The front of a survey drone's body pulls off by hand, with about 25 N, to reach the battery, and this part is its shell. From its rear face on the air probe's axis, it meets a glued band 130.6 mm wide, 70.3 mm up and 72.3 mm down, whose side lugs and catches lie 50 to 66 mm out, centred 11 mm down, 29 mm high and narrowing to 22 mm at 9 mm ahead; a cap with a 31 mm base sits 177 mm ahead, its hollow tapering from 27 to 16 mm over 10 mm, and the probe is 7.2 mm thick back to 152 mm. It must clear a battery on its tray, 80 mm wide, 31 mm down to 36 mm up, reaching 80 mm ahead, cables 29 mm out and 52 mm up to 68 mm ahead, and a hose coil within 26 mm of the axis to 115 mm; 500 a year are needed, for dry weather and rough handling.

The nose is handled at each battery change and meets obstacles first, so it should be soft and light. I mould it in bead foam, in one piece. The inside widens steadily toward the rear, so a single core draws out that way.

The wall is 8 mm at the rear and grows to about 9 mm near the tip, where knocks land; measured square to the axis, it is 11 mm there. That leaves the battery and its cables clear, since the shell is widest where they are.

Two notches in the rear edge pass right through the side walls. They give the band's lugs and the catches behind them their room, and taper with the lugs so that the core still draws.

In front, a 10 mm spigot tapering from 27 to 16 mm centres the cap and gives it a glue face. The probe's hole is 7.3 mm at the front, where it locates the probe, and opens to 8.7 mm behind, which is draft for the core pin.

The part in CadQuery (millimetres):

```python
"""Nose cover. x: to port; y: aft; z: up. The rear face is at y = -94, and the probe's axis at x = 0, z = 174."""

import math
import cadquery as cq

DRAFT = 1.5  # moulded faces
LEAN = math.tan(math.radians(DRAFT))
SIDES = (1, -1)  # port, starboard
NOSE_ROWS = [(-94, 243.5, 102.5, 64.5, 4.5, 3.2), (-125, 242, 103.5, 63.5, 4.2, 3), (-160, 239, 107, 61, 3.8, 2.7), (-195, 232, 114, 55, 3.3, 2.4), (-230, 219, 128, 44, 2.8, 2.1),
             (-255, 204, 144, 30, 2.3, 2), (-271, 189.5, 158.5, 15.5, 2, 2)]
NOSE_WALL = 8
NOSE_Z = 174
NOSE_BACK, NOSE_FRONT = NOSE_ROWS[0][0], NOSE_ROWS[-1][0]
LUG_H = 29
LUG_TIP = 22
LUG_END = -103
NOSE_LATCH = (-95, 163)


def curve(poles):
    """A cubic spline drawn by its control polygon."""
    poles = [cq.Vector(*p) for p in poles]
    spans = len(poles) - 3
    # the spline's points at its knots, which are one apart
    points = [poles[0]]
    for k in range(1, spans):
        a, c = (3 if k == 1 else 2), (3 if k == spans - 1 else 2)
        points.append((poles[k] * a + poles[k + 1] * (12 - a - c) + poles[k + 2] * c) * (1 / 12))
    points.append(poles[-1])
    tangents = [(poles[1] - poles[0]) * 3, (poles[-1] - poles[-2]) * 3]
    return cq.Edge.makeSpline(points, tangents=tangents, parameters=[float(k) for k in range(spans + 1)], scale=False)


def box_points(u0, u1, v0, v1):
    return [(u0, v0), (u1, v0), (u1, v1), (u0, v1)]


def bar(start, end, d, end_d):
    """A tapered round bar between two points."""
    way = cq.Vector(*end) - cq.Vector(*start)
    return cq.Solid.makeCone(d / 2, end_d / 2, way.Length, cq.Vector(*start), way)


def faired(rows, count):
    """Rows at even steps, on curves that pass through the given ones and never overshoot them."""
    steps = [abs(b[0] - a[0]) for a, b in zip(rows, rows[1:])]
    rates = [[(v - u) / h for u, v in zip(a, b)] for a, b, h in zip(rows, rows[1:], steps)]
    slopes = [rates[0], *([2 * p * q / (p + q) if p * q > 0 else 0 for p, q in zip(a, b)] for a, b in zip(rates, rates[1:])), rates[-1]]
    out = []
    for i in range(count):
        s, k = i * sum(steps) / (count - 1), 0
        while k < len(steps) - 1 and s > steps[k]:
            s, k = s - steps[k], k + 1
        t, h = s / steps[k], steps[k]
        out.append([(1 + 2 * t) * (1 - t) ** 2 * a + t * (1 - t) ** 2 * h * p + t * t * (3 - 2 * t) * b + t * t * (t - 1) * h * q for a, b, p, q in zip(rows[k], rows[k + 1], slopes[k], slopes[k + 1])])
    return out


def oval(top, bottom, half, above, below, grow=0):
    """Control points (x, z) of half a body section, from the top seam round to the bottom one. above, below: 2 an ellipse, 4 nearly square."""
    mid, half, poles = (top + bottom) / 2, half + grow, []
    for angle in (0, 5, 16, 28, 39, 50, 61, 72, 83, 97, 112, 127, 141, 154, 166, 175, 180):
        s, c = round(math.sin(math.radians(angle)), 12), math.cos(math.radians(angle))
        n, high = (above, top + grow - mid) if c > 0 else (below, bottom - grow - mid)
        r = (s**n + abs(c) ** n) ** (-1 / n)
        poles.append((half * r * s, mid + r * abs(c) * (high - math.copysign(half * r * s * LEAN, high))))
    return poles


def full_section(y, poles):
    return cq.Wire.assembleEdges([curve([(side * x, y, z) for x, z in poles]) for side in SIDES])


def nose_skin():
    body = cq.Solid.makeLoft([full_section(row[0], oval(*row[1:])) for row in faired(NOSE_ROWS, 16)])
    spigot = bar((0, NOSE_FRONT, NOSE_Z), (0, NOSE_FRONT - 10, NOSE_Z), 27, 16)  # spigot for the cap
    return cq.Workplane(obj=body).union(spigot)


def nose_rooms():
    rows = [(NOSE_BACK + 1, *NOSE_ROWS[0][1:]), *NOSE_ROWS[1:-1]]
    _, z = NOSE_LATCH
    room = cq.Solid.makeLoft([full_section(row[0], oval(*row[1:], grow=-NOSE_WALL - 3 * (k / 13) ** 2)) for k, row in enumerate(faired(rows, 14))])
    rooms = cq.Workplane(obj=room)
    rooms = rooms.union(bar((0, rows[-1][0] + 2, NOSE_Z), (0, NOSE_FRONT - 12, NOSE_Z), 8.8, 7.2))  # for the probe
    for side in SIDES:
        sections = [
            cq.Wire.makePolygon([cq.Vector(u, y, v) for u, v in box_points(side * x, side * 70, z - high / 2, z + high / 2)], close=True)
            for y, x, high in ((NOSE_BACK + 1, 52, LUG_H + 1.4), (LUG_END - 0.3, 52.3, LUG_TIP + 0.5))
        ]
        rooms = rooms.union(cq.Solid.makeLoft(sections))
    return rooms


nose = nose_skin().cut(nose_rooms())

result = nose
```
